The top panel of our loudspeaker has a carrying bar, 28 mm wide, left between two hand holes of 115 × 35 mm. Those holes would let air out of the box. Please close them from inside while leaving room for fingers under the bar. Take the bar's centre on the panel's inner face as datum. With their rounded lower edges, the holes together span 127 mm along the bar and 110 mm across it, with outer corners of 18 mm radius.

The panel is 15 mm thick and flat around the holes. The baffle's back stands 72 mm in front of the datum, other fittings start 85 mm to each side, and nothing under the holes comes within 55 mm of the panel. The bar carries the cabinet; this part sees only fingers, knocks from knuckles, and the air pressure of loud bass, which must not make it rattle or leak. 2,000 a year.

A deep, closed shape with soft corners suits injection moulding, and ABS is tough enough for knuckles. The hollow starts at exactly 127 × 110 mm with 18 mm corners, so it continues the rounded edges of the hand holes without a step. It is 35 mm deep, enough for bent fingers, and ends 38 mm below the panel with its 3 mm wall.

The sides have 2° of draft, and the floor's edge is rounded 6 mm inside, which releases the moulding and leaves no corner to trap dirt. Walls and flange are both 3 mm, for even cooling.

The flange measures 149 × 132 mm and stays 6 mm clear of the baffle. It is bedded in sealant, which makes it airtight and stops rattling. Four 4 mm screw holes lie at its corners, at ±67 and ±58 mm, where the cup's large radius leaves room for screw heads.

The model, in CadQuery:

```python
"""Handle cup. The origin is the bar's centre on the panel's inner face; z points down into the box."""

import cadquery as cq

RIM_R = 6
GRIP_BAR = 28
GRIP_SLOT = (115, 35, 12)
CUP_DEEP, CUP_DRAFT, CUP_RIM, CUP_SCREW = 35, 2, 8, (67, 58)  # the cup under the bar keeps the box airtight
WALL = 3
CLEAR = {3: 3.4, 3.5: 4, 4.2: 4.5, 5: 5.5, 6: 6.6, 8: 9}
CUP = (GRIP_SLOT[0] + 2 * RIM_R, GRIP_BAR + 2 * (GRIP_SLOT[1] + RIM_R), GRIP_SLOT[2] + RIM_R)


def corners(x, y):
    return [(i * x, j * y) for i in (-1, 1) for j in (-1, 1)]


CUP_HOLES = corners(*CUP_SCREW)


def rounded_rect(x, y, r):
    return cq.Sketch().rect(x, y).vertices().fillet(r)


def cup_body(grow):
    """The room for the fingers under the bar, or with grow the cup's outside."""
    return (
        cq.Workplane("XY")
        .placeSketch(rounded_rect(CUP[0] + 2 * grow, CUP[1] + 2 * grow, CUP[2] + grow))
        .extrude(CUP_DEEP + grow, taper=CUP_DRAFT)
        .faces(">Z")
        .edges()
        .fillet(RIM_R + grow)
    )


# the foot of the cup on its flange, halfway out to the flange's edge
foot_x, foot_y = (size / 2 + WALL + CUP_RIM / 2 for size in CUP[:2])
foot = cq.selectors.BoxSelector((-foot_x, -foot_y, WALL / 2), (foot_x, foot_y, WALL * 1.5))

cup = (
    cq.Workplane("XY")
    .placeSketch(rounded_rect(*(size + 2 * (WALL + CUP_RIM) for size in CUP[:2]), RIM_R))
    .extrude(WALL, taper=CUP_DRAFT)
    .union(cup_body(WALL))
    .edges(foot)
    .fillet(WALL / 2)
    .cut(cup_body(0))
    .cut(cq.Workplane("XY").pushPoints(CUP_HOLES).circle(CLEAR[3.5] / 2).extrude(WALL))
)

result = cup
```
